The side walls of a clean bench are hollow and glazed. This part closes the wall cavity along one upright edge of a window.

- Datum: the vertical corner where the work-space face meets the window reveal, at the window's mid-height.
- The work-space face runs 60.8 mm from the corner to the next cabinet sheet. The reveal face runs 48.8 mm outwards to the inside of the outer skin.
- The ceiling is 302.5 mm above the datum and the worktop surface 287.5 mm below it. A silicone bead seals the worktop to this part, down to 8.2 mm under that surface.
- A removable glazing strip takes three M4 screws in the reveal face, 28 mm from the corner, at mid-height and 200 mm above and below.
- Neighbours are 1.2 mm steel sheet, welded and then coated.
- Surfaces are wiped with 70% ethanol.
- Three are needed per bench, at both edges of the left window and the rear edge of the right one: 1,200 a year.

The part has to show two clean faces at right angles and meet sheet steel all round. One strip of 1.2 mm DC01, laser-cut and folded once, does that. It welds to its neighbours and is powder-coated with them. The fold leaves a 3.2 mm outside radius at the corner, which a cloth can follow.

The strip is 605 mm long. It starts at the ceiling and ends 15 mm below the worktop surface, so the silicone bead has steel behind its full depth with almost 7 mm to spare.

The glazing screws will be undone when a pane is changed. An M4 thread cut in this sheet would have only 1.2 / 0.7 = 1.7 turns, so the three 5.4 mm holes take clinch nuts instead.

Holes and ends lie symmetrically about mid-height. The same piece, turned end for end, therefore fits the front or rear edge of a window.

The model, in CadQuery:

```python
"""Jamb."""

import cadquery as cq

WIDTH = 1800
T = 1.2
BEND_R = 2                                 # inside radius of the bends
POST_W = 50
OUTER_X, INNER_X = WIDTH / 2, WIDTH / 2 - POST_W
SEAL_GAP = 2
REVEAL_H = 535
JAMB_W = 62
LEDGE_H = 35
GLASS = 5
PANE_X = OUTER_X - SEAL_GAP - GLASS
CLINCH_HOLE = {4: 5.4}
STRIP_X = PANE_X - SEAL_GAP - INNER_X
STRIP_SCREWS = [(z, STRIP_X - 13) for z in (-200, 0, 200)]


def lining(wall, length):
    """Sheet with one bend, its outer corner on the z axis."""
    flange = POST_W - T
    return (
        cq.Workplane("XY")
        .polyline([(flange, 0), (0, 0), (0, -wall), (T, -wall), (T, -T), (flange, -T)])
        .close()
        .extrude(length / 2, both=True)
        .edges(cq.selectors.NearestToPointSelector((T, -T, 0)))
        .fillet(BEND_R)
        .edges("|Z and <X and >Y")
        .fillet(BEND_R + T)
    )


jamb = (
    lining(JAMB_W - T, REVEAL_H + 2 * LEDGE_H)
    .copyWorkplane(cq.Workplane("ZX"))
    .pushPoints(STRIP_SCREWS)
    .hole(CLINCH_HOLE[4])
)

result = jamb
```
